Rear half of a robot pendant that is held in both hands or laid on its back. x right, y up, z toward the user; z = 0 at the seam.
- Outline as the front half, symmetrical about x = 0: corners (69, -104), (99, -73), (110, -80), (110, 80), (99, 73); arcs through (136, 0), (0, 124), (0, -91).
- Handle behind the top lobe, standing out past that outline.
- The front has a 1.15 skirt round a rebate 3.4 deep, with a 2 mm foam seal to be squeezed to 1.4.
- Eight 2.9 mm screws into the front's bosses, which end at z = 0: (±125, 0), (±65, -90), (±52, 96), (±20, 96).
- Display's back at z = 9.5; finger pushes must not strain its glue.
- Emergency stop button in the front's face at (0, 94), its body reaching back to z = -12.4.
- Enabling switch, 16 mm thread, button 10 high, at (-84, 10); the table must not press it.
- M12 socket, lead leaving toward -y.
- Stylus sleeve 7.5 x 60 along y, mouth at (104, 79.5), z = -8.
- 1,000 a year.

Laid on its back, the pendant must rest on something other than its switch or its cable. Four humps, 32 mm high, do that. The two long ones also fill the fingers. The enabling switch sits across the left hump in a well 12 mm deep, so its 10 mm button stays 2 mm clear of the table. The lowest hump carries the socket on its flank, 19 mm above the table, and the lead leaves within 8° of level.

The shell is moulded in ABS, with a 2.5 mm floor and humps of 2.3 mm wall drafted by 8°. Behind the top lobe a handle 3 mm thick stands up to 12 mm past the front's outline. The holes for socket and sleeve lie across the mould's pull, so they can be drilled afterwards.

A lip 2 mm high enters the front's rebate and leaves 1.4 mm for the seal. Four hollow posts end 0.3 mm behind the display, and each carries a self-adhesive pad of firm rubber, 7 mm across and 1.5 mm thick. With bare posts the glue would carry every push alone until it had given 0.3 mm. Pads and floor give by the 1.2 mm too much, and so press the display against the front; a finger's push then eases that pressure instead of pulling on the glue. Even as a flat plate held only at its rim, the floor takes about 12 N per millimetre, which makes 1.2 x 12 = 14 N. With mouldings and display 0.3 mm out, 0.9 x 12 = 11 N is left; pads of 0.6 mm could then lose touch. Those 11 N hold off a push in the middle, and about a quarter of them, 2.7 N, one at a corner; a tap takes 1 to 2 N. But ABS that stays bent loses a third to a half of its force over the years, which leaves 1.4 to 1.8 N at a corner: too little for a firm tap, unless the humps stiffen the floor enough. The first mouldings must show that the pressure exceeds such a push, at the corners too, and still does after weeks in the warm. They must also show that it leaves no bright spots in the picture, and that the floor, which bulges by up to 1.2 mm, doesn't make the pendant rock on its humps. Eight deep wells bring the screw heads within 2.5 mm of the seam, so short screws do. A saddle carries the sleeve's far end and a stop sets its depth. The sleeve must be glued into hole and saddle, as nothing else keeps it from being drawn out with the stylus.

The part in CadQuery (millimetres):

```python
"""Pendant rear."""

import math
import cadquery as cq

BOND = 0.06
CLEAR = {2.5: 2.9, 3: 3.4, 4: 4.5, 5: 5.5, 8: 9}
PENDANT_R, PENDANT_FRONT, PENDANT_REAR, PENDANT_WALL, PENDANT_DRAFT, PENDANT_EDGE = 136, 18, 24, 2.5, 2, 3
PENDANT_SIDE = 3.2
PENDANT_SKIRT = 1.15
PENDANT_LIP = 2
GRIP_TIP, GRIP_NOTCH, PENDANT_FOOT, PENDANT_ARCH, PENDANT_CROWN = (110, 80), (99, 73), (69, -104), -91, 124
STYLUS_AT = (104, -8)
SLEEVE = 7.5
SLEEVE_LENGTH = 60
DISPLAY, DISPLAY_POSTS = (174, 136, 6), [(x, y) for x in (-40, 40) for y in (-28, 28)]
HUMPS = [((-84, 0), 36, 130, 10), ((84, 0), 36, 130, 10), ((0, 100), 24, 24, 6), ((0, -44), 34, 36, 4)]  # place, width, length, corner
HUMP_HEIGHT, HUMP_DRAFT, HUMP_WALL, PENDANT_SOCKET_DROP = 32, 8, 2, 13
ENABLE_AT, ENABLE_WELL = (-84, 10), (40, 12)  # the enabling switch lies under the left hand's fingers, in a well so long and deep across the hump
CASE_SCREWS = [(x * side, y) for x, y in ((125, 0), (65, -90), (52, 96), (20, 96)) for side in (-1, 1)]
Y, Z = cq.Vector(0, 1, 0), cq.Vector(0, 0, 1)


def sin(degrees):
    return math.sin(math.radians(degrees))


PENDANT_CEILING, PENDANT_FLOOR = PENDANT_FRONT - PENDANT_WALL, PENDANT_WALL - PENDANT_REAR
ENABLE_THREAD = 16
PENDANT_SOCKET_THREAD = 12
PANEL_PLAY = 0.3


def mirrored(p):
    return -p[0], p[1]


def flipped(p):
    return p[0], -p[1]


def side_edges(corners, middles):
    return [cq.Edge.makeThreePointArc(a, middle, b) if middle is not None else cq.Edge.makeLine(a, b)
            for a, middle, b in zip(corners, middles, [*corners[1:], corners[0]])]


def pendant_outline(inset=0, z=0):
    """Two round grips, a lobe above the screen, and an arch between two feet below it."""
    right = [PENDANT_FOOT, flipped(GRIP_NOTCH), flipped(GRIP_TIP), GRIP_TIP, GRIP_NOTCH]
    corners = [cq.Vector(*p, 0) for p in (*right, *map(mirrored, right[::-1]))]
    middles = [None, None, cq.Vector(PENDANT_R, 0, 0), None, cq.Vector(0, PENDANT_CROWN, 0),
               None, cq.Vector(-PENDANT_R, 0, 0), None, None, cq.Vector(0, PENDANT_ARCH, 0)]
    edges = side_edges(corners, middles)
    inward = [(Z.cross(before.tangentAt(1)), Z.cross(after.tangentAt(0))) for before, after in zip([edges[-1], *edges], edges)]
    corners = [corner + (a + b) * (inset / (1 + a.dot(b))) for corner, (a, b) in zip(corners, inward)]
    middles = [None if middle is None else middle + Z.cross(edge.tangentAt(0.5)) * inset for middle, edge in zip(middles, edges)]
    return cq.Wire.assembleEdges(side_edges(corners, middles)).moved(cq.Location((0, 0, z)))


def drafted_outline(inset, z):
    rows = [pendant_outline(inset), pendant_outline(inset + abs(z) * sin(PENDANT_DRAFT), z)]
    return cq.Workplane(obj=cq.Solid.makeLoft(rows, True))


def shell_skin(z):
    """One half of the pendant, with a broken edge."""
    z_edge = z - math.copysign(PENDANT_EDGE, z)
    inset = abs(z_edge) * sin(PENDANT_DRAFT)
    rows = ((0, 0), (inset, z_edge), (inset + 0.3 * PENDANT_EDGE, (3 * z + z_edge) / 4), (inset + 0.8 * PENDANT_EDGE, z))
    return cq.Workplane(obj=cq.Solid.makeLoft([pendant_outline(step, height) for step, height in rows], True))


def pad(width, length, z, height, corner, taper):
    """A drafted, rounded rectangle that stands on z, or hangs from it."""
    shrink = 2 * abs(height) * sin(taper)
    ends = [
        cq.Sketch().rect(width - shrink * k, length - shrink * k).vertices().fillet(corner)
        .moved(cq.Location((0, 0, z + height * k)))
        for k in (0, 1)
    ]
    return cq.Workplane("XY").placeSketch(*ends).loft(ruled=True)


def post(d, z, height):
    """A drafted round that is d across at z."""
    return cq.Solid.makeCone(d / 2, d / 2 - abs(height) * sin(1), abs(height), cq.Vector(0, 0, z), cq.Vector(0, 0, math.copysign(1, height)))


def at_points(shape, points):
    return cq.Workplane("XY").pushPoints(points).eachpoint(lambda loc: shape.moved(loc))


ENABLE_Z = ENABLE_WELL[1] - HUMP_HEIGHT - PENDANT_REAR


def enable_well(wall):
    length, depth = ENABLE_WELL
    return pad(2 * HUMPS[0][1], length + 2 * wall, ENABLE_Z - depth - 1, depth + 1 + wall, 2, HUMP_DRAFT).translate((*ENABLE_AT, 0))


def socket_flank():
    """The socket's seat on the last hump, with z pointing out toward the arch."""
    (x, y), _, length, _ = HUMPS[-1]
    return cq.Plane(
        origin=(x, y - length / 2 + PENDANT_SOCKET_DROP * sin(HUMP_DRAFT), -PENDANT_REAR - PENDANT_SOCKET_DROP),
        xDir=(1, 0, 0),
        normal=(0, -1, -sin(HUMP_DRAFT)),
    )


def pendant_rear_skin():
    """With the handle that stands out behind the top lobe, two humps for the fingers, one under the stop button, and one from which the cable leaves level. It lies on these."""
    handle = (
        cq.Workplane("XY")
        .polyline([(0, 0), (GRIP_NOTCH[0] - 8, GRIP_NOTCH[1] + 2), (GRIP_NOTCH[0] - 25, 120), (35, 140), (22, PENDANT_CROWN + 3),
                   (-22, PENDANT_CROWN + 3), (-35, 140), (25 - GRIP_NOTCH[0], 120), (8 - GRIP_NOTCH[0], GRIP_NOTCH[1] + 2)])
        .close()
        .extrude(-3)
        .intersect(cq.Workplane("XY").circle(PENDANT_R).extrude(-3))
    )
    skin = shell_skin(-PENDANT_REAR).union(handle)
    for at, width, length, corner in HUMPS:
        skin = skin.union(pad(width, length, -PENDANT_REAR, -HUMP_HEIGHT, corner, HUMP_DRAFT).translate((*at, 0)))
    return (
        skin.cut(enable_well(0))
        .cut(at_points(post(6.8, -PENDANT_REAR, PENDANT_REAR - PENDANT_WALL), CASE_SCREWS))
        .cut(cq.Workplane("XY").pushPoints(CASE_SCREWS).circle(CLEAR[3] / 2).extrude(-PENDANT_WALL))
        .cut(cq.Workplane("XY", origin=(*ENABLE_AT, ENABLE_Z)).circle((ENABLE_THREAD + PANEL_PLAY) / 2).extrude(PENDANT_WALL, both=True))
    )


def pendant_rear_room():
    """The inside of the rear shell, round the wells of its screws."""
    room = drafted_outline(PENDANT_SIDE, PENDANT_FLOOR)
    for at, width, length, corner in HUMPS:
        room = room.union(
            pad(width - 2 * HUMP_WALL, length - 2 * HUMP_WALL, PENDANT_FLOOR, -HUMP_HEIGHT, corner - HUMP_WALL, HUMP_DRAFT)
            .translate((*at, 0))
        )
    return room.cut(enable_well(PENDANT_WALL)).cut(at_points(post(10, PENDANT_FLOOR, -PENDANT_FLOOR), CASE_SCREWS))


def pendant_lip():
    lip = cq.Solid.extrudeLinear(pendant_outline(PENDANT_SKIRT + 0.2), [pendant_outline(PENDANT_SIDE)], Z * PENDANT_LIP)
    return cq.Workplane(obj=lip)


def display_posts():
    """They end 0.3 behind the display. A firm rubber pad on each, 1.5 thick, presses it against the front."""
    length = PENDANT_CEILING - DISPLAY[2] - 0.3 - PENDANT_FLOOR
    return at_points(post(8, PENDANT_FLOOR, length).cut(post(4.9, PENDANT_FLOOR + length, -length)), DISPLAY_POSTS)


STYLUS_PLACE = (STYLUS_AT[0], GRIP_TIP[1] - 0.5, STYLUS_AT[1])


def sleeve_ribs():
    """A saddle under the far end of the stylus's sleeve, and a stop behind it."""
    (x, z), y, thick = STYLUS_AT, STYLUS_PLACE[1] - SLEEVE_LENGTH, 1.6
    sleeve = cq.Solid.makeCylinder((SLEEVE + BOND) / 2, SLEEVE_LENGTH, cq.Vector(x, y, z), Y)
    saddle = pad(SLEEVE, thick, PENDANT_FLOOR, z - 2.5 - PENDANT_FLOOR, 0.4, 0.7).translate((x, y + 6, 0))
    stop = pad(SLEEVE, thick, PENDANT_FLOOR, z - PENDANT_FLOOR, 0.4, 0.7).translate((x, y - thick / 2, 0))
    return saddle.cut(cq.Workplane(obj=sleeve)), stop


part = pendant_rear_skin().cut(pendant_rear_room())
for piece in (pendant_lip(), display_posts(), *sleeve_ribs()):
    part = part.union(piece)

result = (
    part
    .cut(cq.Workplane("XZ", origin=STYLUS_PLACE).circle((SLEEVE + 0.05) / 2).extrude(12))
    .cut(cq.Workplane(socket_flank()).circle((PENDANT_SOCKET_THREAD + PANEL_PLAY) / 2).extrude(2 * PENDANT_WALL, both=True))
)
```
